Half of a toy robot's forearm, on the side toward the body. It closes against an outer half and traps elbow and wrist. Places are from the elbow axis (back, down) and inward from the seam.

- Elbow: the upper arm's tongue reaches 4.2 in from the seam and has a radius of 5.7. An O-ring of 6 x 1.5 lies in its face, 1.05 deep, and is to be squeezed by a fifth. Flats on the tongue, leaning 3°, end the movement at 0° and 90°.
- The outer half's 5.9 mm post runs through the tongue and ends 4.35 in. A second post, 5 mm, stands at (1.5, 26) and ends 1.2 in. Both take 2.3 x 8 tapping screws.
- Wrist: axis vertical at 1.5 back, end face 47.5 down. The fist has a 10 mm journal with an O-ring of 10 x 1.5, and a 15 mm flange 3.75 above that face.
- A 20 N pull at the fist puts 1.3 N·m on the elbow's stop.

100,000 a year.

Closing two ABS halves round both joints needs no loose pivots, so this half is a moulding drawn inward from the seam, with 1.7 mm walls.

At the elbow its cheek stands 4.35 mm from the seam. That leaves 0.15 mm beside the tongue, and the ring has 1.2 mm of room for its 1.5 mm cord: a squeeze of 20 %. The cheek also rests on the end of the post, so tightening the screw can't pinch the tongue.

The floor of the fork is the stop. It leans 3° like the tongue's flats, so they meet face to face, and two ribs, 1.4 mm thick, carry the load below it. The floor is thinner than the other walls, 1.0 to 1.5 mm, and the ribs stand 6.7 mm below it.

At the wrist, half of a 10.3 mm bore and of a 12.34 mm ring seat are moulded in a thickened collar, 3.5 mm deep, over which the fist's flange hangs. Both screw heads sit in wells on this side, which faces the body.

CAD program (CadQuery, mm):

```python
"""Right forearm inner."""

import math
import cadquery as cq

WALL = 1.7
DRAFT, BOSS_DRAFT = 1.0, 0.6  # degrees
SHUT_OFF = 3  # degrees, on the edges of openings, where cavity and core shut on each other
PLAY = 0.15  # a side, where mouldings nest or turn in each other
LEAD_IN = 0.4  # on the end of each peg, pin and post
FAR = 45  # clear of any shell, measured from its seam
SCREW_HOLE = 2.6
POST_D, SEAT_D, WELL_D = 5, 7.4, 5
SEAT_FLOOR, SPIGOT = 1.6, 1.2  # under the head; how far the post enters its seat
JOURNAL_D = 10
RING_SEAT_D = 12.34
COLLAR = 3.5
FLANGE_D = 15
ELBOW_R = 5.7
ELBOW_TONGUE = 4.2
ELBOW_FORK = 10.7
ELBOW_FORK_D = 10.4
ELBOW_CHEEK = ELBOW_TONGUE + PLAY
ELBOW_LANDS, ELBOW_RIB = (-4.4, 5.2), (1.4, 8)  # where the tongue's flats meet the forearm; the rib under each
FOREARM_ROWS = [(-2, -11.5, 13, 11.6, 6, -6.5, 8.5, 6.5), (-13, -11.5, 15, 12.9, 6, -5.5, 9.5, 6.5), (-33, -11.5, 14.6, 12.9, 6, -5.5, 9.3, 6.5), (-51, -9, 11.6, 10.6, 6, -4.6, 7.4, 6)]
FOREARM_BLENDS = (1.4, 1.4, 1.4, 1.4)
FOREARM_SIDE = [(-5.1, -5.3), (6.1, -5.3), (18, -11.5), (18, -47.5), (-14, -47.5), (-14, -18)]
FOREARM_PLATES = [([(-7.5, -12), (8, -9.5), (11, -13), (8, -20), (-4, -20), (-7.5, -17)], 0.9), ([(-6, -32), (9, -32), (8, -43), (-5, -43)], 0.6)]
FOREARM_SPINE, FOREARM_TICKS = 2.2, -18.5
FOREARM_NUB, FOREARM_NUB_X = (-2.5, -44.6), 12.6
WRIST = (1.5, -47.5)
FOREARM_SCREW = (1.5, -26)


def slope(degrees):
    return math.tan(math.radians(degrees))


def oblong(u0, u1, v0, v1):
    return [(u0, v0), (u1, v0), (u1, v1), (u0, v1)]


def mitre(a, b, c, by):
    """The corner b of the path a, b, c, moved to its left."""
    (u0, v0), (u1, v1) = [((p[1] - q[1]) / math.dist(p, q), (q[0] - p[0]) / math.dist(p, q)) for p, q in ((a, b), (b, c))]
    k = by / (1 + u0 * u1 + v0 * v1)
    return b[0] + (u0 + u1) * k, b[1] + (v0 + v1) * k


def grown(points, by):
    area = sum(p[0] * q[1] - q[0] * p[1] for p, q in zip(points, points[1:] + points[:1]))
    return [mitre(*corner, -by if area > 0 else by) for corner in zip(points[-1:] + points, points, points[1:] + points[:1])]


def prism(points, start, end, draft=0.0):
    """A (y, z) outline drawn out along x from start to end, narrowing by the draft."""
    return (
        cq.Workplane("YZ", origin=(start, 0, 0))
        .polyline(points).close()
        .workplane(offset=end - start)
        .polyline(grown(points, -(end - start) * slope(draft))).close()
        .loft(ruled=True)
    )


def rod(d, at, start, end, draft=0.0):
    """A round along x, of diameter d at start, narrowing by the draft."""
    length = end - start
    if not draft:
        return cq.Workplane("YZ", origin=(start, *at)).circle(d / 2).extrude(length)
    cone = cq.Solid.makeCone(d / 2, d / 2 - length * slope(draft), length, cq.Vector(start, *at), cq.Vector(1, 0, 0))
    return cq.Workplane(obj=cone)


def stud(d, at, root, tip):
    """A round that is d across at its tip, has a lead-in there, and grows toward its root by the draft."""
    r = d / 2
    profile = [(root, 0), (root, r + (tip - root) * slope(BOSS_DRAFT)), (tip - LEAD_IN, r + LEAD_IN * slope(BOSS_DRAFT)),
               (tip, r - LEAD_IN * slope(30)), (tip, 0)]
    return cq.Workplane("XY", origin=(0, *at)).polyline(profile).close().revolve(360, (0, 0, 0), (1, 0, 0))


def blended(points, reaches):
    """A closed outline through points, each rounded off as far as its reach."""
    ends = [[at + (other - at).normalized() * min(reach, (other - at).Length * 0.45) for other in (before, after)]
            for before, at, after, reach in zip(points[-1:] + points, points, points[1:] + points[:1], reaches)]
    edges = []
    for at, (start, end), (onward, _), reach in zip(points, ends, ends[1:] + ends[:1], reaches):
        if reach:
            edges.append(cq.Edge.makeBezier([start, at, end]))
        edges.append(cq.Edge.makeLine(end, onward))
    return cq.Wire.assembleEdges(edges)


def faceted(rows, grow, blends):
    """Half of an eight-sided body on one side of x = 0, with a blend on each of its four long edges.
    Rows: level, low, high, width, flat at low, corner at low, corner at high, flat at high."""
    wires, past = [], 4
    for k, (level, low, high, width, low_flat, low_corner, high_corner, high_flat) in enumerate(rows):
        points = [(-past, low - (low_flat + past) * slope(DRAFT)), (low_flat, low), (width, low_corner),
                  (width, high_corner), (high_flat, high), (-past, high + (high_flat + past) * slope(DRAFT))]
        level += grow * ((k == len(rows) - 1) - (k == 0))
        wires.append(blended([cq.Vector(u, v, level) for u, v in grown(points, grow)], (0, *blends, 0)))
    return cq.Workplane(obj=cq.Solid.makeLoft(wires, True))


def forearm_body(grow=0.0, rise=0.0):
    """The forearm's bulk, from the seam outward; a room (grow < 0) reaches past the seam."""
    side = prism(grown(FOREARM_SIDE, grow), -1 if grow < 0 else 0, FAR, BOSS_DRAFT)
    return faceted(FOREARM_ROWS[::-1], grow + rise, FOREARM_BLENDS).intersect(side)


def screw_seat(at, meet):
    """The boss under a screw's head, with a socket that locates the post."""
    rim = meet - SPIGOT
    return (
        rod(SEAT_D, at, rim, FAR, -BOSS_DRAFT)
        .cut(rod(POST_D + PLAY, at, rim, meet))
        .cut(rod(SCREW_HOLE, at, meet, meet + 2 * SEAT_FLOOR))
    )


def screw_well(at, meet):
    return rod(WELL_D, at, meet + SEAT_FLOOR, FAR, -BOSS_DRAFT)


def swivel_seat():
    """The bore of a swivel's housing, along z from its outer face inward."""
    wrist = cq.Workplane("XY", origin=(0, *WRIST))
    journal = wrist.workplane(offset=-1).circle(JOURNAL_D / 2 + PLAY).extrude(1 + COLLAR + 0.6)
    seat = wrist.workplane(offset=WALL).circle(RING_SEAT_D / 2).extrude(COLLAR + 0.6 - WALL)
    return journal.union(seat)


def swivel_collar():
    """The rib that thickens a housing round its swivel."""
    y, z = WRIST
    return prism(oblong(y - FLANGE_D / 2 - 1, y + FLANGE_D / 2 + 1, z + WALL / 2, z + COLLAR - 0.03), 0, FAR, -BOSS_DRAFT)


# the outside
half = forearm_body()
for outline, height in FOREARM_PLATES:
    plate = prism(grown(outline, 14 * slope(BOSS_DRAFT)), 0, 36, BOSS_DRAFT)
    half = half.union(forearm_body(0, height).intersect(plate))
half = half.union(forearm_body(0, 0.5).intersect(prism(oblong(-20, 20, WRIST[1] + 1.5, -14), 0, FOREARM_SPINE)))  # a spine down the front and the back
half = half.union(forearm_body(0, 0.4).intersect(prism(oblong(-20, 20, FOREARM_TICKS - 1, FOREARM_TICKS), 0, 8)))
half = half.union(stud(2.2, FOREARM_NUB, FOREARM_NUB_X - 2, FOREARM_NUB_X))

# fork
half = half.union(rod(ELBOW_FORK_D, (0, 0), ELBOW_CHEEK, ELBOW_FORK, 2))
half = half.union(prism(oblong(-3.4, 3.4, -6.6, 0), ELBOW_CHEEK, ELBOW_FORK - 1.5, 2))

# the room within, less the ribs and the boss that stand in it
room = forearm_body(-WALL).cut(screw_seat(FOREARM_SCREW, SPIGOT)).cut(swivel_collar())
for y in ELBOW_LANDS:
    room = room.cut(prism(oblong(y - ELBOW_RIB[0] / 2, y + ELBOW_RIB[0] / 2, -ELBOW_R - ELBOW_RIB[1], -ELBOW_R), 0, FAR, -BOSS_DRAFT))
half = half.cut(room)

half = half.cut(swivel_seat())

# The fork gap's floor is the elbow's stop: it leans as the tongue's flats do, and is hollowed where the tongue turns.
fork_gap = prism(oblong(-8, 9, -ELBOW_R - 0.1, 9), -1, ELBOW_CHEEK, SHUT_OFF).union(
    rod(2 * ELBOW_R + 0.6, (0, 0), -1, ELBOW_CHEEK, BOSS_DRAFT)
)
half = half.cut(fork_gap)

# screws
half = half.cut(screw_well(FOREARM_SCREW, SPIGOT)).cut(screw_well((0, 0), ELBOW_CHEEK))
half = half.cut(rod(SCREW_HOLE, (0, 0), 0, FAR))

result = half
```
